The steel arm of an overhead switch is pulled up and down by a hook on a long stick. This part lines the hole in the arm's end, so that the hook does not wear the paint and edge there.

- The arm is 3 mm thick. Its hole is 26 mm in diameter, in an end rounded to 19 mm radius about the hole's centre.
- The stick's hook is 18 mm across and is guided in from the floor, so it needs some freedom.
- The hook pulls with up to 150 N in the plane of the arm, in either direction, for 5,000 operations.
- It must go in by hand from one side of the arm, without tools or further pieces, and stay in.
- The side facing the box may stand no more than 5 mm off the arm, to keep the way clear for the hook.
- Indoors. 6,000 are needed a year.

A plastic bush that snaps into the hole meets the call for no tools and no further pieces. It is injection moulded in polypropylene, which bends at a snap without cracking.

The bore is 22 mm, 4 mm more than the hook, and opens to 22.3 mm at the far end so that it leaves the mould. The sleeve outside is 25.9 mm, an easy fit in the 26 mm hole. That leaves a wall of about 1.9 mm, backed by the steel. Even if the hook touches a strip only 5 mm wide, the pressure is 150 / (5 x 3) = 10 MPa.

A rim 35 mm across and 1.5 mm thick stops the bush on one face and stays inside the arm's 38 mm end. Its edges are rounded to 0.8 mm.

Behind the other face a bead 26.8 mm across holds it. Going in, the bead is squeezed by 0.8 / 26.8 = 3%, and a taper down to 25.1 mm starts it. The groove between rim and bead needs two slides in the mould.

A closed ring cannot be pushed in by hand. Squeezed by 3%, polypropylene pushes back with about 20 MPa. Over the 4 mm² section of bead and taper that is 80 N round the ring, or 2π x 80 = 500 N outward, and the taper asks for about as much push; a thumb gives some 100 N. So a slit runs right through rim and sleeve, and the bush bends shut instead. The bead closes by π x 0.8 = 2.5 mm as it goes in, and the rim's edge, further out, by 2.5 x 35 / 26 = 3.4 mm. The slit is therefore a wedge of 15°, 2.9 mm wide at the bore, 3.5 mm at the bead and 4.6 mm at the rim's edge.

Rim and sleeve together have a second moment of area of about 60 mm⁴, and polypropylene a modulus of about 1,300 MPa. Bending them to a radius 0.4 mm smaller takes at most 2π x 0.4 x 1,300 x 60 / 13³ = 90 N outward, and about as much push, which is just within what a thumb gives.

The bush goes in with its slit toward the arm's tip, out of the line of pull. Should the bush turn, the 18 mm hook still bridges the slit, but on only 2 mm of the 5 mm strip. That is 150 / (2 x 3) = 25 MPa, close to the 30 MPa or so at which polypropylene yields, so the slit's edges would wear first.

Between rim and bead there is 3.4 mm for the arm. The 3 mm sheet can be 0.2 mm over and its paint adds about 0.1 mm, which makes 3.3 mm. With a closer fit of 3.05 mm, the bead stays in the hole of such an arm and does not hold.

CAD program (OpenSCAD, mm):

```openscad
// Eye. Snaps into the handle from the box's side.

$fn = 192;

EYE_D = 35;
EYE_BORE = 22;
EYE_HOLE = 26;
EYE_RIM = 1.5;
EYE_BEAD = 0.4;
EYE_SLIT = 15;                              // degrees; lets the bush close as it goes in
PLATE_T = 3;

seat = EYE_HOLE / 2 - 0.05;
bead = EYE_HOLE / 2 + EYE_BEAD;
grip = -PLATE_T - 0.4;                      // room for thick sheet and its paint

rim_r = 0.8;                                // rounding of the rim's top edges
lean = atan(0.15 / (EYE_RIM - grip + 2));   // the bore widens towards the bottom

function arc(c, r, from, to, steps = 24) =
    [for (i = [0 : steps]) let (a = from + (to - from) * i / steps)
        c + r * [cos(a), sin(a)]];

module section() {
    polygon(concat(
        arc([EYE_BORE / 2 + rim_r * (tan(lean) + 1 / cos(lean)), EYE_RIM - rim_r],
            rim_r, 90, 180 + lean),
        [
            [EYE_BORE / 2 + 0.15, grip - 2],
            [seat - 0.4, grip - 2],
            [bead, grip - 0.4],
            [bead, grip],
            [seat, grip],
            [seat, 0],
            [EYE_D / 2, 0]
        ],
        arc([EYE_D / 2 - rim_r, EYE_RIM - rim_r], rim_r, 0, 90)
    ));
}

// The slit is centred on +x, which points to the arm's tip.
rotate([0, 0, EYE_SLIT / 2]) rotate_extrude(angle = 360 - EYE_SLIT) section();
```
